A wafer robot's lift carriage has a horizontal deck that carries the column, and a vertical back plate that runs on rails. This part braces the corner under the deck; there is one on each side.

Datum: the corner between the deck's underside and the plate's front face.

- Deck: M4 thread, 31 mm in front of the plate.
- Back plate: 10 mm thick, with countersunk M4 holes 16 and 36 mm below the deck. It ends 58 mm below the deck.
- Screw heads beside the brace leave 18 mm of width and must stay open to a driver.
- Worst load: the lift pushes 900 N against a blocked column, 74 mm in front of the plate. That is 67 Nm, shared by two braces.
- Clean indoor air; 600 a year.

The brace has to join two faces at a true right angle and leave a driver room on both sides. I mill it from 8 mm thick 6061 flat bar, so both seating faces are machined. Eight millimetres leaves 2 mm of metal beside each M4 thread and 5 mm of free width on either side.

The long leg is 52 mm and takes two tapped holes in its edge. It tapers from 22 to 9 mm, because the bending dies away downward. The other leg runs out 38 mm as a toe, 8 mm thick, with a clearance hole for the screw up into the deck.

If one brace takes half the moment alone, the toe's screw sees 33.5 Nm / 31 mm = 1,080 N. At the start of the inner fillet, 5.6 mm away, an 8 × 8 mm section then carries about 70 MPa, well within 6061-T6. The 4.5 mm fillet eases that corner and still clears the screw's head.

The part in FreeCAD (millimetres):

```python
"""Gusset."""

import math
import FreeCAD as App
import Part
from FreeCAD import Vector

DECK_T = 34
DECK_R = 74
GUSSET_T = 8
UNC6 = 3.505
PITCH = {2: 0.4, 2.5: 0.45, 3: 0.5, UNC6: 0.794, 4: 0.7, 5: 0.8, 6: 1, 8: 1.25}
CLEAR = {2: 2.4, 2.5: 2.9, 3: 3.4, UNC6: 3.8, 4: 4.5, 5: 5.5, 6: 6.6}

GUSSET_ROWS, GUSSET_TOE = (-50, -70), 43


def slab(corners, thickness):
    """A plate through corners (x, y) or (x, y, radius)."""
    points = [Vector(c[0], c[1], 0) for c in corners]
    face = Part.Face(Part.makePolygon(points + points[:1]))
    plate = face.extrude(Vector(0, 0, thickness))
    for x, y, r in (c for c in corners if len(c) == 3):
        middle = Vector(x, y, thickness / 2)
        edges = [e for e in plate.Edges if e.CenterOfMass.distanceToPoint(middle) < 1e-4]
        plate = plate.makeFillet(r, edges)
    return plate


def drilled(part, d, depth, places, direction, point=False):
    tools = [Part.makeCylinder(d / 2, depth, at, direction) for at in places]
    part = part.cut(tools)
    if point:
        height = d / 2 / math.tan(math.radians(70))
        tips = [Part.makeCone(d / 2, 0, height, at + direction * depth, direction) for at in places]
        part = part.cut(tips)
    return part


def core(m):
    return round((m - PITCH[m]) * 20) / 20


def tapped(part, m, depth, places, direction):
    """A blind thread, drilled 1.5 pitches deeper."""
    part = drilled(part, m, depth, places, direction)
    return drilled(part, core(m), depth + 1.5 * PITCH[m] + 0.05, places, direction, point=True)


def clearance(part, m, depth, places, direction):
    """A screw's clearance hole."""
    return drilled(part, CLEAR[m], depth, places, direction)


def make_gusset():  # the deck lies on y = 0 and the back plate on x = 0
    p = slab([(0, 0), (-38, 0), (-38, -8, 1), (-22, -8, 4.5), (-9, -52, 2), (0, -52)], GUSSET_T)
    p = clearance(p, 4, 8, [Vector(GUSSET_TOE - DECK_R, 0, GUSSET_T / 2)], Vector(0, -1, 0))
    p = tapped(p, 4, 7.5, [Vector(0, z + DECK_T, GUSSET_T / 2) for z in GUSSET_ROWS], Vector(-1, 0, 0))
    return p


result = make_gusset()
Part.show(result)
```
